Under a toy robot's clear dome, a motor and gear spin a light rotor. They need a cover that also serves as a mounting plate.

Datum: the rotor's axis, z = 0 on the deck, y toward the back.

- Two deck bosses, 4.6 mm across, end at z = 17, at x = ±20, y = 13, for 2.2 mm screws.
- Motor: its face is at z = 2.5, centred at y = 15. Keep it from lifting.
- The rotor's 25.9 mm gear must drop in from above after the cover is fitted.
- A brush, with a foot 5 mm wide, needs its seat at z = 18.5 and a 2.2 mm screw at (16.7, 4). Its lead goes down at (23.1, 4).
- An infrared sensor, 7 x 5 mm, lies on top at (4, 20). Its three legs turn down 8 mm to the right of its centre, 2.54 mm apart.
- A moving plate below reaches z = 2.1.
- Seen through the eyes' pupils, it must look black.
- 60,000 a year.

One inverted cup does all of this. Black ABS gives the dark pupils without paint, and injection moulding adds ribs and seats at no extra work.

The cup is 60 mm across with 1.5 mm walls. Its top is at z = 18.5, which is the brush's seat, and its rim stops at 2.8, which is 0.7 mm above the moving plate. A 27 mm hole lets the gear through with 0.55 mm all round.

Two ribs reach down from the roof to the motor's face and hold it in its well. Shallow sockets fit over the deck's bosses and locate the cover before the screws go in.

On top, low ribs on both sides of the brush's foot stop it from turning about its single screw. Another pair locates the sensor, whose legs pass through one slot. Every feature lies along the axis, so the mould needs no slides.

The part in OpenSCAD (millimetres):

```openscad
// Rotor cover. Here the deck lies at z = 78.5.
// Hides the rotor's gears, holds its motor down, and carries the brush and the sensor. The rotor's gear drops through its hole

$fn = 96;

EPS = 0.01;
SIDES = [-1, 1];
DRAFT = 0.6;
THIN = 1.5;
// for 2.2 mm thread-forming screws
SMALL_PILOT = 1.75;
SMALL_CLEAR = 2.4;
SMALL_BOSS = 4.6;
ROTOR_MOTOR_Z = 81.0;
COVER_R = 30.0;
COVER_Z = 81.3;
COVER_TOP = 97.0;
COVER_HOLE_R = 13.5;
COVER_SCREWS = [for (s = SIDES) [s * 20, 13]];
BRUSH_ROOT = 4.0;
BRUSH_LEAF = 13.0;
BRUSH_BEND = 12;
BRUSH_FOOT = 5.0;
BRUSH_EYE = 6.4;
BRUSH_TRACK = 4.0;
SENSOR_AT = [4.0, 20.0];
SENSOR = [7.0, 5.0, 2.8];
SENSOR_LEGS = 8.0;
SENSOR_PITCH = 2.54;
MODULE = 0.5;
PINION_N = 10;
ROTOR_N = 50;

function slope(height, angle = DRAFT) = abs(height) * tan(angle);

function centres(a, b) = (a + b) * MODULE / 2;

// The arc that rounds the corner p between its neighbours a and b.
function rounded(a, p, b, r, n = 24) =
    let (
        u = (a - p) / norm(a - p),
        v = (b - p) / norm(b - p),
        half = acos(u * v) / 2,
        c = p + (u + v) / norm(u + v) * r / sin(half),
        from = p + u * r / tan(half) - c,
        start = atan2(from.y, from.x),
        sweep = sign(cross(p - a, b - p)) * (180 - 2 * half)
    )
    [for (i = [0 : n]) c + r * [cos(start + sweep * i / n), sin(start + sweep * i / n)]];

ROTOR_MOTOR_Y = centres(PINION_N, ROTOR_N);
BRUSH_REACH = BRUSH_ROOT + BRUSH_LEAF * cos(BRUSH_BEND);
WIRE_HOLES = [[BRUSH_REACH + BRUSH_EYE, BRUSH_TRACK]];

// at the brush's screw, with x toward the brush's tip
module high_brush() {
    translate([BRUSH_REACH, BRUSH_TRACK, 0]) rotate(180) children();
}

// Round bosses or cored holes, d across at the tip and wider toward the root.
module peg(spots, d, root, tip, draft = DRAFT) {
    wide = d / 2 + slope(tip - root, draft);
    for (spot = spots)
        translate([spot.x, spot.y, min(root, tip)])
            cylinder(h = abs(tip - root), r1 = tip > root ? wide : d / 2, r2 = tip > root ? d / 2 : wide);
}

// Straight holes for pins and screws.
module bore(spots, d, low, high) {
    peg(spots, d, low - EPS, high + EPS, draft = 0);
}

// A rib that spans x and y at its tip and is wider toward its root.
module block(x, y, root, tip) {
    size = [max(x) - min(x), max(y) - min(y)];
    grow = 2 * slope(tip - root);
    wide = size + [grow, grow];
    low = tip > root ? wide : size;
    high = tip > root ? size : wide;
    translate([(x[0] + x[1]) / 2, (y[0] + y[1]) / 2, min(root, tip)])
        linear_extrude(height = abs(tip - root), scale = [high.x / low.x, high.y / low.y])
            square(low, center = true);
}

// A slot with round ends about the points a and b.
module strap(a, b, d) {
    hull()
        for (p = [a, b])
            translate(p) circle(d = d);
}

module shell() {
    under = COVER_TOP - THIN;
    hole_top = [COVER_HOLE_R, COVER_TOP];
    shoulder = [COVER_R - 0.3, COVER_TOP];
    rim = [COVER_R, COVER_Z];
    inner_rim = [COVER_R - THIN, COVER_Z];
    inner_corner = [COVER_R - THIN - 0.3, under];
    hole_under = [COVER_HOLE_R, under];
    rotate_extrude($fn = 240)
        polygon([
            hole_top,
            each rounded(hole_top, shoulder, rim, 2.2),
            rim,
            inner_rim,
            each rounded(inner_rim, inner_corner, hole_under, 0.7),
            hole_under
        ]);
}

module rotor_cover() {
    under = COVER_TOP - THIN;
    x = SENSOR_AT.x;
    y = SENSOR_AT.y;
    length = SENSOR.x;
    width = SENSOR.y;
    difference() {
        union() {
            shell();
            for (s = SIDES) {
                block([s * 6.4, s * 7.6], [ROTOR_MOTOR_Y - 1, ROTOR_MOTOR_Y + 4], under + EPS, ROTOR_MOTOR_Z);
                high_brush()
                    block([-BRUSH_EYE, 0], [s * (BRUSH_FOOT / 2 + 0.06), s * (BRUSH_FOOT / 2 + 1)], COVER_TOP - EPS, COVER_TOP + 0.8);
                block([x - length / 2, x + length / 2], [y + s * (width / 2 + 0.06), y + s * (width / 2 + 1.1)], COVER_TOP - EPS, COVER_TOP + 1.6);
            }
            high_brush() peg([[0, 0]], SMALL_BOSS, under + EPS, COVER_TOP - 6);
            peg(COVER_SCREWS, SMALL_BOSS + 2.2, under + EPS, under - 1.2);
        }
        peg(COVER_SCREWS, SMALL_BOSS + 0.2, under - 1.2 - EPS, under, draft = 10);
        bore(COVER_SCREWS, SMALL_CLEAR, under, COVER_TOP);
        high_brush() bore([[0, 0]], SMALL_PILOT, COVER_TOP - 6, COVER_TOP);
        bore(WIRE_HOLES, 2.4, under, COVER_TOP);
        translate([0, 0, under - EPS])
            linear_extrude(height = THIN + 2 * EPS)
                strap([x + SENSOR_LEGS, y - SENSOR_PITCH], [x + SENSOR_LEGS, y + SENSOR_PITCH], 1.8);
    }
}

rotor_cover();
```
